Design the piece that holds the wrist-bend motor in the forearm and lets its belt be tightened.

Take the motor axis as datum, with x along the forearm. The motor has a 40 mm square flange, a Ø30 pilot 2.5 mm high, and two clearance holes for M3 on a 46 mm circle, at 45° and 225°. On the other side your piece lies flat against the forearm's side plate. That has M3 slots at x = ±27, which allow ±1.5 mm along x, and an opening for the shaft and pulley.

The room is 51 mm high and runs from x = -52 to x = 64. The belt carries 0.3 N m at peak on a pitch radius of 11.5 mm, and the motor weighs 320 g. The motor's frame must be earthed to the forearm through this piece. Dry, enclosed, 200 a year.

The belt's working pull is small, 0.3 / 0.0115 = 26 N, so threads and room set the size rather than strength. I mill a flat plate from 6061-T6 and leave it bare, because anodising would insulate the motor from the forearm.

It is 6 mm thick, which gives the M3 screws up to two diameters of thread from either side without nuts. A Ø30 hole takes the motor's pilot. Two threaded holes on the 46 mm circle hold the motor, and two more at x = ±27 take the screws that come through the slots. Those lie 5.5 mm clear of the motor's flange, edge to edge.

The outline is 64 × 42 mm with 3 mm corners. The height backs the whole 40 mm flange and leaves 4.5 mm above and below in the room. The length leaves 3.5 mm of metal outside the end holes, and the plate can slide its full ±1.5 mm.

CAD program (CadQuery, mm):

```python
"""J5 motor plate."""

import cadquery as cq

FRAME_40 = dict(pilot=30, pcd=46, m=3, n=2)
SMALL_PLATE_T = 6
J5_PLATE = (64, 42)
J5_SLOTS = 54

plate = (
    cq.Workplane("XY")
    .box(*J5_PLATE, SMALL_PLATE_T, centered=(True, True, False))
    .edges("|Z")
    .fillet(3)
    .faces(">Z")
    .workplane(origin=(0, 0, SMALL_PLATE_T))
    .hole(FRAME_40["pilot"])
    .faces(">Z")
    .workplane(origin=(0, 0, SMALL_PLATE_T))
    .polarArray(FRAME_40["pcd"] / 2, 45, 360, FRAME_40["n"])
    .hole(FRAME_40["m"])
    .faces(">Z")
    .workplane(origin=(0, 0, SMALL_PLATE_T))
    .pushPoints([(J5_SLOTS / 2, 0), (-J5_SLOTS / 2, 0)])
    .hole(FRAME_40["m"])
)

result = plate
```
